We need the carrying handle for a window cleaning robot. Users pull the robot off the glass with it, at up to 105 N, and it should lie low when let go. Measure x from midway between the lid's two slots, and heights from the glass.

The slots are 3.2 x 26 mm, centred at x = ±59, in a lid whose top is at 64.5. Below the lid, each end runs back toward the middle through a 2 mm gap, from 53.2 to 55.2 high. Two 6 mm bosses cross that gap at x = ±48.25, 6 mm either side of the centreline. Each end should draw out 5 mm when lifted. Inboard of one end, at the same height, a spinning rotor reaches out to 31 mm from the datum. At rest the handle may stand 90 mm high. It gets wet. 50,000 a year.

The handle must be soft in the hand, yet hold its arch, so I use 1.8 mm synthetic leather over webbing, die cut and shaped hot over a form. It is 25 mm wide, for 0.5 mm of play each side in the slots.

The crown stands at 77 mm, 10.7 mm clear of the lid. Each end curls through its slot on a 7.4 mm radius and runs back underneath. Slots 6.4 mm wide let it slide 5 mm along the bosses, which makes room for fingers. A 2 mm strap has no play in the 2 mm gap: one that comes out any thicker is pinched, and may stay up when let go. So the material is held to 1.8 mm, within 0.1 mm either way, which leaves at least 0.1 mm of play. At 1.7 mm, the two stresses below rise to 4.4 and 2.9 MPa.

Each end lifts 53 N. At a strap angle of 35 degrees the tension is 92 N. Beside the slots, 12.2 x 1.8 mm remains, so the stress is 4.2 MPa. Behind them, 4.7 mm of leather resists tearing out, at 2.7 MPa in shear. The tails end at x = 35.4, which leaves 4 mm to the rotor.

The model, in build123d:

```python
"""Strap."""

import math
from build123d import *

BOSS = 6
STRAP_W = 25
STRAP_T = 1.8  # within 0.1, so that it slides in the lid's gap of 2
STRAP_X = (-45.5, 73)  # both ends, from the robot's centre; the strap itself is drawn about the middle between them
STRAP_TOP = 77
STRAP_SHOULDER = (35, 40)  # angle and radius
STRAP_TAIL = 16.5
STRAP_SLIDE = 5  # lifted, each end draws out so far, which gives the fingers 20 of room
STRAP_SEAT = 55.2
CLAMP_PITCH = 12
STRAP_CLAMPS = [STRAP_X[0] + 11, STRAP_X[1] - 11]


def link(a, b, width):
    """A round-ended bar from a to b."""
    with BuildSketch() as sketch:
        SlotCenterPoint(((a[0] + b[0]) / 2, (a[1] + b[1]) / 2), b, width)
    return sketch.sketch


def prism(sketch, z0, z1, taper=0, mode=Mode.ADD, plane=Plane.XY):
    """Extrudes a sketch from z0 to z1; a taper narrows it toward z1."""
    start, way = plane.offset(z0), plane.z_dir * math.copysign(1, z1 - z0)
    solids = [Solid.extrude(start * face, way * abs(z1 - z0)) for face in sketch.faces()]
    if taper:
        solids = [s.draft([f for f in s.faces() if abs(f.normal_at().dot(way)) < 0.01], Plane(start.origin, z_dir=way), taper) for s in solids]
    return add(solids, mode=mode)


def cut(sketch, z0, z1, taper=0, plane=Plane.XY):
    return prism(sketch, z0, z1, taper, Mode.SUBTRACT, plane)


def clamp_screws(x, y=0, across=True):
    return [(x, y + s * CLAMP_PITCH / 2) if across else (x + s * CLAMP_PITCH / 2, y) for s in (-1, 1)]


def strap_runs():
    """From the middle of the crown down to a tail: each straight run with the angle and radius of the bend after it."""
    angle, radius = STRAP_SHOULDER
    sin, cos, ease = math.sin(math.radians(angle)), math.cos(math.radians(angle)), STRAP_T + 0.2
    curl = (STRAP_TOP - STRAP_SEAT - radius * (1 - cos) - ease * sin) / (1 + cos)  # through the slot and back under the lid
    crown = (STRAP_X[1] - STRAP_X[0]) / 2 - radius * sin - ease * cos - curl * (1 - sin)
    return [(crown, angle, radius), (ease, 180 - angle, curl), (STRAP_TAIL, 0, 0)]


def strap_line(runs, out=0):
    """The strap's middle line, or one that lies so far outside it."""
    with BuildLine() as path:
        at, way = Vector(0, STRAP_TOP - STRAP_T / 2 + out), Vector(1, 0)
        for run, angle, radius in runs:
            at = Line(at, at + way * run) @ 1
            if angle:
                bend = JernArc(at, way, radius + out, -angle)
                at, way = bend @ 1, bend % 1
        mirror(about=Plane.YZ)
    return path.wire()


hole = STRAP_CLAMPS[1] - sum(STRAP_X) / 2
with BuildPart() as strap:
    with BuildSketch(Plane.XZ):
        trace(strap_line(strap_runs()), STRAP_T)
    extrude(amount=STRAP_W / 2, both=True)
    for side in (-1, 1):
        for x, y in clamp_screws(side * hole):
            cut(link((x, y), (x - side * STRAP_SLIDE, y), BOSS + 0.4), STRAP_SEAT - STRAP_T, STRAP_SEAT)

result = strap.part
```
